The rotor of a six-port solvent valve turns against a flat ground steel face.

- Ports: 1.5 mm holes on a 10 mm radius. Air 0°, waste 60°, pumps 120°, column 180°, sample 240°, cartridge 300°.
- It must join, when turned by: 0°, pumps–column and sample–waste; 60°, pumps–cartridge and sample–column; 120°, air–column; 180°, air–cartridge and sample–waste; 240°, pumps–cartridge, sample shut; 300°, pumps–waste and air–column.
- A steel flange backs it, 5 mm from the ported face, with three 3 mm pins standing out 2.7 mm at radius 7.5 mm and 60°, 195° and 285°.
- Springs press with 1,110 N. Pressure is 21 bar, 25 in a fault.
- Housing bore 30 mm; leaks drain round the rim.
- Drive: 3.2 N m.
- 800 a year.

Two grooves make every connection: an arc from 120° to 180° joins neighbours, and a straight one from 60° to 240° joins opposites. Both are 1.5 mm wide and 1 mm deep.

Carbon-filled PTFE seals dry and resists solvents. A full face would spread the springs' load too thinly, so only 3.7 mm wide lands along the port circle and the straight groove bear, about 250 mm². With 25 bar in the grooves and half of it across the lands, (49 + 125) × 2.5 = 435 N lifts. That leaves 675 N, or 2.7 MPa, above the 2.5 MPa to be sealed. Drag is about 0.15 × 1,110 N × 9.2 mm = 1.5 N m.

The two hollows between the lands are 0.5 mm deep. Each has a 1 mm hole to a slot across the back, so leakage escapes to the rim and can't lift the rotor. The disc is turned to 23.7 × 5 mm, then milled. The uneven pin holes let it fit one way only.

The model, in build123d:

```python
"""Valve rotor. One groove joins neighbouring ports, the other opposite ones.
z is measured from the foot of the valve's housing: the flange is at 39, and the ported face at 44."""

import math
from build123d import *

VALVE_FACE = 44
PORT_R = 10
ROTOR_PIN_R, ROTOR_PIN_ANGLES, ROTOR_Z = 7.5, (60, 195, 285), 39  # unevenly spaced: the rotor fits one way
ROTOR_ARC, ROTOR_CHORD = (120, 180), 60  # degrees, in the run position
AXIS = {"X": Vector(1, 0, 0), "Y": Vector(0, 1, 0), "Z": Vector(0, 0, 1)}
ADD = Mode.ADD
CUT = Mode.SUBTRACT
HERE = Location()


def ring(radius, count, start=0):
    return [(radius * math.cos(a), radius * math.sin(a)) for a in (math.radians(start + 360 * k / count) for k in range(count))]


def start_plane(axis, span, at):
    base = {"X": Plane.YZ, "Y": Plane.XZ, "Z": Plane.XY}[axis]
    return Plane(at * Plane(AXIS[axis] * span[axis == "Y"], x_dir=base.x_dir, z_dir=base.z_dir).location)


def rounds(axis, d, points, span, mode=ADD, slot=0, turn=0, bore=0):
    """Round rods or holes; with slot, drawn out by that length; with bore, tubes."""
    plane = start_plane(axis, span, HERE)
    with BuildSketch(plane) as sketch:
        with Locations(*points):
            SlotCenterToCenter(slot, d, rotation=turn) if slot else Circle(d / 2)
            if bore:
                Circle(bore / 2, mode=CUT)
    extrude(sketch.sketch, span[1] - span[0], dir=plane.z_dir, mode=mode)


ROTOR_PINS = [ring(ROTOR_PIN_R, 1, angle)[0] for angle in ROTOR_PIN_ANGLES]
GROOVE_W, GROOVE_DEPTH, LAND_W, RELIEF_DEPTH = 1.5, 1, 3.7, 0.5
ROTOR_D = 2 * PORT_R + LAND_W


def rotor_grooves(z):
    """Ports, every 60 degrees from x: air, waste, pumps, column, sample port, cartridge. The rotor joins, turned by
    0, run: pumps to column, sample port to waste; 60, load: pumps to cartridge, sample port to column; 120: air to column;
    180: air to cartridge, sample port to waste; 240: pumps to cartridge, sample port shut; 300, prime: pumps to waste, air to column."""
    return [Edge.make_circle(PORT_R, Plane.XY.offset(z), *ROTOR_ARC), Edge.make_line(*[(*p, z) for p in ring(PORT_R, 2, ROTOR_CHORD)])]


with BuildPart() as rotor:
    rounds("Z", ROTOR_D, [(0, 0)], (ROTOR_Z, VALVE_FACE))
    with BuildSketch(Plane.XY.offset(VALVE_FACE)) as hollows:
        Circle(PORT_R - LAND_W / 2)
        Rectangle(ROTOR_D, LAND_W, rotation=ROTOR_CHORD, mode=CUT)
        fillet(hollows.vertices().filter_by(lambda v: abs(Vector(v).dot(Vector(*ring(1, 1, ROTOR_CHORD + 90)[0]))) < LAND_W), 2.4)
    extrude(amount=-RELIEF_DEPTH, mode=CUT)
    with BuildSketch(Plane.XY.offset(VALVE_FACE)):
        SlotArc(rotor_grooves(0)[0], GROOVE_W)
        SlotCenterToCenter(2 * PORT_R, GROOVE_W, rotation=ROTOR_CHORD)
    extrude(amount=-GROOVE_DEPTH, mode=CUT)
    rounds("Z", GROOVE_W, [(0, 0)], (ROTOR_Z, ROTOR_Z + RELIEF_DEPTH), CUT, slot=ROTOR_D + 2, turn=ROTOR_CHORD + 90)
    rounds("Z", 1, ring(PORT_R / 2, 2, ROTOR_CHORD + 90), (ROTOR_Z, VALVE_FACE), CUT)
    rounds("Z", 3.05, ROTOR_PINS, (ROTOR_Z, ROTOR_Z + 3), CUT)

result = rotor.part
```
